This is the fixed lower half of a cooker hood's telescopic chimney, which hides the blower box and carries only its own weight. From the centre of the body's underside and the wall face, it stands on an arched top (radius 598 mm, crown 48 mm up), passes a glass notch 312 mm wide and 249 mm deep with corners of 10 mm radius, clears a box 295.4 mm wide and 241.7 mm deep over its screw heads, and meets two ears, 302.8 mm over their outer faces, with pilot holes for 3.5 mm tapping screws 14 mm from the wall and 49 mm up. The upper half, 299.8 mm wide with its front 243.4 mm from the wall, slides inside; pushed down it ends 455 mm up, with a wall bracket behind its top 30 mm and side screws 14 mm from the wall and 440 mm up. Steam and wiping are daily, and the yearly number is 30,000.

A channel open to the wall does the job, since nobody sees its back. It is 0.6 mm DC01 steel, blanked from coil, folded and powder coated black; with only its own weight to carry, it needs no more.

- At 304 x 245 mm it clears the upper half by 1.5 mm at each side and 1 mm in front, and leaves 4 mm to the glass, or 2 mm at the notch's rounded corners.
- It ends 455 mm up, level with the upper half when that is pushed down.
- The front's lower edge is cut to the 598 mm arch, so no gap shows.
- Return flanges about 10 mm wide stiffen the rear edges. They are folded before the main corners.
- The returns stop 30 mm below the top, where the wall bracket lies. The sides are also cut back there, to 20 mm from the wall, to clear the upper half's screw heads.
- Two 4.2 mm holes take the screws into the ears.

The model, in OpenSCAD:

```openscad
// Lower chimney. z = 0 is the body's underside and y = 0 its rear face, 4 mm in front of the wall.

$fn = 96;

WALL = 4;  // wall behind the body, room for screw heads and chimney flanges
SKIN = 0.6;
CLEAR = 4.2;
CROWN = 48;
GLASS_R = 600;
GLASS_GAP = 2;
ARCH_R = GLASS_R - GLASS_GAP;
CHIMNEY_W = 304;
CHIMNEY_D = 245;
CHIMNEY_TOP = 455;
RETURN = 10;
NOTCH_H = 30;
UPPER_FOOT = 60;
FLANGE_HOLE = 10;
EAR_W = 22;

// Height of the body's top at x.
function arch(x) = CROWN - ARCH_R + sqrt(pow(ARCH_R, 2) - pow(x, 2));

// A chimney's channel, bent at an inside radius of the sheet's thickness.
module sleeve(width, rear, front, foot) {
    t = SKIN;
    depth = rear - front;
    height = CHIMNEY_TOP - foot;
    translate([0, (rear + front) / 2, foot])
        linear_extrude(height)
            difference() {
                offset(r = 2 * t)
                    square([width - 4 * t, depth - 4 * t], center = true);
                offset(r = t)
                    square([width - 4 * t, depth - 4 * t], center = true);
                // opening
                translate([0, depth / 2])
                    square([width - t - 2 * RETURN, 6 * t], center = true);
            }
}

module barrel() {
    translate([0, -CHIMNEY_D / 2, CROWN - ARCH_R])
        rotate([90, 0, 0])
            cylinder(r = ARCH_R, h = CHIMNEY_D / 2, $fn = 720);
}

// clears the upper chimney's screws
module notch() {
    translate([0, 0, CHIMNEY_TOP])
        cube([CHIMNEY_W + 2, 32, 2 * NOTCH_H], center = true);
}

module screw_holes() {
    translate([0, -FLANGE_HOLE, UPPER_FOOT - EAR_W / 2])
        rotate([0, 90, 0])
            cylinder(d = CLEAR, h = CHIMNEY_W + 8, center = true);
}

difference() {
    sleeve(CHIMNEY_W, WALL, WALL - CHIMNEY_D, arch(CHIMNEY_W / 2 - 2 * SKIN));
    barrel();
    notch();
    screw_holes();
}
```
